This is the outer vessel of a round kitchen spice tin. 60,000 are needed a year. Heights are from the surface on which the cups stand.

- It holds seven loose cups, 63.5 mm across and 48 mm high, six round one. Their foot is rounded to a 6 mm radius. They lift straight out.
- A tray 197.6 mm across lies on the cups and must be centred. Its lip, 200.6 mm across, has its underside at 59.1 mm. The lip covers the vessel's edge without resting on it.
- A slip-on lid grips a round edge of 203.0 to 203.2 mm. Its skirt has three lobes at 100.7 mm radius, which press with about 190 N in all.
- The lid's rolled edge, 2.4 mm wide, must land on a stop with its lowest point at 46.2 mm.
- The filled cups, the tray and what lies on it weigh about 17 N, and 44 N may be stacked on the lid.
- It meets salt, steam and frequent washing, and fingers daily. It must stand steady on a table.

The vessel needs a wide, smooth mouth, a stop for the lid and an edge that is safe and springy. I draw it from 0.5 mm 304 stainless sheet, which stands up to salt and washing. A blank of about 300 mm makes the 198 mm pan in one stroke, at a ratio of 1.5.

Neck, bead and rim are rolled in afterwards, because the die needs a straight wall. The bore is 197 mm at the cups and 199 mm at the neck, so the cups come out freely and the tray has 1.4 mm of play. The bead, 206 mm across, stops the lid.

The rim is rolled outward, flattened shut and sized to 203 mm. It stands 1.5 mm proud of the neck, so the lobes press on the rim and clear the neck. Its top is 58.8 mm above the cups' floor, 0.3 mm under the tray's lip.

The floor has a panel raised by 0.7 mm, so the tin stands on a ring about 181 mm across even if the middle bulges slightly.

The model, in FreeCAD:

```python
"""Body. z = 0 is the table on which it stands; the cups stand at z = 1.2, from where the brief's heights are taken."""

from math import acos, cos, sin, tan
import FreeCAD as App
import Part
from FreeCAD import Vector

ROLL_GAP = 0.05  # rolled edges shut on their wall, so that no spice gets in
BODY_T = 0.5
RIM_R, BODY_H, RIM_W, RIM_H = 101.5, 60, 2, 3.5
NECK_R = RIM_R - RIM_W + BODY_T
WALL_R, FOOT_FILLET = 99, 8
BEAD_R, BEAD_FOOT, BEAD_CREST, BEAD_TOP, BEAD_FILLET = 103.5, 41, 46.5, 49.5, 1.5  # the shut lid's rolled edge lands on it
PANEL_R, PANEL_RISE, PANEL_RAMP, PANEL_FILLET = 88, 0.7, 2, 2  # stiffening panel in the floor, on which all cups stand


def line_edge(start, end):
    return Part.LineSegment(start, end).toShape()


def arc_edge(start, middle, end):
    return Part.Arc(start, middle, end).toShape()


def rolled_edge(end, wide, high, thickness):
    """Draw an edge that is rolled outward and shut. The wall comes up to the end point, with its metal on the left."""
    x, top = end
    radius, flat = wide / 2, high - wide
    bore = radius - thickness
    centre, low = x + bore, top - flat
    left_open = acos((bore - ROLL_GAP) / radius)
    bore_top = Vector(centre + bore, 0, top)
    bore_low = Vector(centre + bore, 0, low)
    bore_end = Vector(centre - bore * cos(left_open), 0, low - bore * sin(left_open))
    outer_end = Vector(centre - radius * cos(left_open), 0, low - radius * sin(left_open))
    outer_low = Vector(centre + radius, 0, low)
    outer_top = Vector(centre + radius, 0, top)
    return [
        arc_edge(Vector(x, 0, top), Vector(centre, 0, top + bore), bore_top),
        line_edge(bore_top, bore_low),
        arc_edge(bore_low, Vector(centre, 0, low - bore), bore_end),
        line_edge(bore_end, outer_end),
        arc_edge(outer_end, Vector(centre, 0, low - radius), outer_low),
        line_edge(outer_low, outer_top),
        arc_edge(outer_top, Vector(centre, 0, top + radius), Vector(centre - radius, 0, top)),
    ]


def fillet_ends(points, fillets, offset=0):
    """Start, fillet ends with their middles, and end of a filleted line that is offset to its left."""
    line = [Vector(x, 0, z) for x, z in points]
    ways = [(b - a).normalize() for a, b in zip(line, line[1:])]
    lefts = [Vector(-way.z, 0, way.x) * offset for way in ways]
    ends = [line[0] + lefts[0]]
    for i, radius in enumerate(fillets):
        half = ways[i].getAngle(ways[i + 1]) / 2
        setback = radius * tan(half)
        inward = (ways[i + 1] - ways[i]).normalize()
        along = (ways[i] + ways[i + 1]).normalize()
        middle = line[i + 1] + inward * (radius / cos(half) - radius)
        ends.append(line[i + 1] - ways[i] * setback + lefts[i])
        ends.append(middle + Vector(-along.z, 0, along.x) * offset)
        ends.append(line[i + 1] + ways[i + 1] * setback + lefts[i + 1])
    ends.append(line[-1] + lefts[-1])
    return ends


def filleted_line(ends):
    """Draw a filleted line on from its start."""
    edges = []
    for i in range(0, len(ends) - 2, 3):
        edges.append(line_edge(ends[i], ends[i + 1]))
        edges.append(arc_edge(ends[i + 1], ends[i + 2], ends[i + 3]))
    edges.append(line_edge(ends[-2], ends[-1]))
    return edges


def round_shell(points, fillets, thickness, rim_w, rim_h):
    """Sheet on the left of a filleted line from the axis to the rim, where it ends in a rolled edge."""
    outside = fillet_ends(points, fillets)
    inside = fillet_ends(points, fillets, thickness)[::-1]
    profile = filleted_line(outside)
    profile += rolled_edge(points[-1], rim_w, rim_h, thickness)
    profile += filleted_line(inside)
    profile.append(line_edge(inside[-1], outside[0]))
    return Part.Face(Part.Wire(profile)).revolve(Vector(0, 0, 0), Vector(0, 0, 1), 360)


BODY_FLOOR = [(0, PANEL_RISE), (PANEL_R, PANEL_RISE), (PANEL_R + PANEL_RAMP, 0), (WALL_R, 0)]
BODY_FLOOR_FILLETS = [PANEL_FILLET, PANEL_FILLET, FOOT_FILLET]

wall = [(WALL_R, BEAD_FOOT), (BEAD_R, BEAD_CREST), (NECK_R, BEAD_TOP), (NECK_R, BODY_H - RIM_W / 2)]

result = round_shell(BODY_FLOOR + wall, BODY_FLOOR_FILLETS + [BEAD_FILLET] * 3, BODY_T, RIM_W, RIM_H)
Part.show(result)
```
